On a tracked carrier, wheels and sprocket hubs are each held on a shaft end by one central M8 screw. Its 14 mm head is smaller than the shaft, so a piece between them must bring the clamp force to the wheel or hub.

Both seats, from the shaft's axis:
- Nylon wheel: 24 mm bore, flat out to 75 mm diameter. The seat lies 14 mm deep in the wheel's dish, and nothing may stand out of the dish. The screw head is 4.4 mm high.
- Steel hub: 35 mm bore with a keyway reaching 20.8 mm from the axis, flat out to 55 mm diameter.
- The shaft ends 0.2 mm below either seat.
- Clamp force: about 10 kN.
- Mud, water and stones.
- 1,560 a year, one kind for both seats.

The diameter comes from both seats. At 50 mm the cap covers the hub's keyway and stays on its face. On the nylon it bears on a ring from 24 to 50 mm, 1,510 mm², so 10 kN presses with 6.6 MPa.

The rim is 4 mm thick. A 26 mm boss adds 2 mm in the middle, where the cap bends most. It spans the wheel's bore; over the hub's wider bore the 4 mm rim has to bridge too. Shear round the head is then 10,000 / (π × 14 × 6) = 38 MPa, easy for 6061-T6. Bending decides, at worst on the nylon: pressed evenly, it bears 19.3 mm from the axis on average, further out than the edge of the hub's bore at 17.5 mm. Across a diameter, half the clamp force then has a lever of 2 × (19.3 − 5.8) / π = 8.6 mm from the head's seat, so the moment is 5,000 × 8.6 = 43,000 N mm. That makes the metal beside the hole yield a little at the first tightening. Fully yielded, the section carries 257 mm³ × 240 MPa = 62,000 N mm, 1.4 times as much, so the cap holds. Cap and head together stand 10.4 mm high, inside the 14 mm dish.

The underside is flat, so it fits both seats, and the hole is 9 mm. Every surface is round about one axis, so it is turned complete from bar, with a 1 mm chamfer on the exposed rim.

The part in build123d (millimetres):

```python
"""Cap."""

from build123d import *

LOW = (Align.CENTER, Align.CENTER, Align.MIN)
CLEAR = {4: 4.5, 6: 6.6, 8: 9, 10: 11, 12: 13.5}  # clearance holes
LEAD_IN = 0.5
CAP_D, CAP_T, CAP_BOSS = 50, 4, (26, 2)


def rims(part, radius, *heights):
    """The round edges of that radius at those heights."""
    return [e for e in part.edges().filter_by(GeomType.CIRCLE) if abs(e.radius - radius) < 1e-3 and any(abs(e.arc_center.Z - z) < 1e-3 for z in heights)]


with BuildPart() as cap:
    Cylinder(CAP_D / 2, CAP_T, align=LOW)
    Cylinder(CAP_BOSS[0] / 2, CAP_T + CAP_BOSS[1], align=LOW)
    chamfer(rims(cap, CAP_D / 2, CAP_T), 1)
    chamfer(rims(cap, CAP_BOSS[0] / 2, CAP_T + CAP_BOSS[1]), LEAD_IN)
    Hole(CLEAR[8] / 2)

result = cap.part
```
